This part carries the right front wheel of a 0.37 kg toy car and turns it 25° each way. Take the crossing of the steering axis and the wheel axis as datum, with z up. The axle's fork has 3.2 mm holes on the steering axis, in ears that reach from 5.7 to 7.9 mm above and below. The fork is split at the height of the wheel axis, and its two halves are screwed shut over the knuckle.

The wheel turns as one with a 3.0 mm steel stub. Its 5 mm head sits 3.3 mm inboard, and the wheel's driver starts 6.0 mm outboard. A tie bar crosses 11.2 mm ahead. Its eye is a slot 4.2 mm wide, lengthened by 1.1 mm toward the axle, between z = −5.3 and −3.1, and it must not drop off. The bar pushes with up to 3.9 N, and the wheel carries 0.9 N at 15.7 mm outboard. Dust gets in, and there will be no bearings. We need 100,000 a year.

Everything here slides on plastic or steel without bearings, so I mould the knuckle in acetal, kingpins included.

A 6 mm tube with a 3.2 mm bore carries the stub. It runs from 3.2 mm inboard to 5.8 mm outboard, which leaves the stub 0.3 mm of end play. Posts of 4.8 mm rise to 5.5 mm above and below, 0.2 mm short of the ears, and the 3 mm kingpins pass right through the ears to 8.7 mm.

The steering arm is 3.6 mm wide and 2.8 mm high. With 3.9 N at 8.2 mm from the tube, it sees 32 N mm/6.05 mm³ = 5.3 MPa in bending. At its end a 4 mm spigot runs in the bar's slot and stands 0.1 mm past the bar. A collared screw in the 1.6 mm hole therefore seats on the spigot and leaves the bar free.

The mould parts at the height of the wheel axis, and one slide forms the bore.

CAD program (CadQuery, mm):

```python
"""Right knuckle."""

import math
import cadquery as cq

WALL = 1.2
DRAFT = 1.0
RIB_DRAFT = 0.6  # on the kingpins
PLAY = 0.2  # running fits, on the diameter
PILOT_D = 1.6
SHAFT_D = 3.0
KINGPIN_D = 3.0
KINGPIN_END = 8.7
KNUCKLE_Z = 5.5
KNUCKLE_TUBE, KNUCKLE_POST_D = (-3.2, 5.8, 6.0), 4.8  # tube: from, to (outboard, which is -x here), diameter
ARM, ARM_BOSS_D, ARM_BOSS_Z, ARM_SPIGOT_D = 11.2, 5.6, (-3.0, 2.4), 4.0
BAR_END_Z = (-5.3, -3.1)


def pad(d, height, lean=DRAFT, bevel=0):
    """A round boss standing on z = 0; its draft narrows it on the way up, and bevel breaks the far edge."""
    top = d / 2 - height * math.tan(math.radians(lean))
    boss = cq.Workplane(obj=cq.Solid.makeCone(d / 2, top, height))
    return boss.faces(">Z").edges().chamfer(bevel) if bevel else boss


side = -1

x0, x1, d = KNUCKLE_TUBE
tube = (
    cq.Workplane("XY")
    .polyline([(side * x0, 0), (side * (x0 + 0.06), d / 2), (side * (x1 - 0.06), d / 2), (side * x1, 0)])
    .close()
    .revolve(360, (0, 0, 0), (1, 0, 0))
)

kingpin = pad(KINGPIN_D, KINGPIN_END - KNUCKLE_Z, lean=RIB_DRAFT, bevel=0.4).translate((0, 0, KNUCKLE_Z))
post = pad(KNUCKLE_POST_D, KNUCKLE_Z).union(kingpin)

arm = cq.Workplane("XY", origin=(0, 0, -1.3)).box(3.6, ARM, 1.5 + 1.3, centered=(True, False, False)).translate((0, -ARM, 0))
lower_boss = pad(ARM_BOSS_D, -ARM_BOSS_Z[0], bevel=0.3).mirror("XY").translate((0, -ARM, 0))
upper_boss = pad(ARM_BOSS_D, ARM_BOSS_Z[1], bevel=0.3).translate((0, -ARM, 0))
spigot = (
    cq.Workplane("XY", origin=(0, -ARM, ARM_BOSS_Z[0]))
    .circle(ARM_SPIGOT_D / 2)
    .extrude(BAR_END_Z[0] - 0.1 - ARM_BOSS_Z[0])
    .faces("<Z")
    .edges()
    .chamfer(0.2)
)

shaft_bore = cq.Workplane("YZ").circle((SHAFT_D + PLAY) / 2).extrude(10, both=True)
pilot = cq.Workplane("XY", origin=(0, -ARM, -10)).circle(PILOT_D / 2).extrude(10 + ARM_BOSS_Z[1] - WALL)

result = (
    tube.union(post)
    .union(post.mirror("XY"))
    .union(arm)
    .union(lower_boss)
    .union(upper_boss)
    .union(spigot)
    .cut(shaft_bore)
    .cut(pilot)
)
```
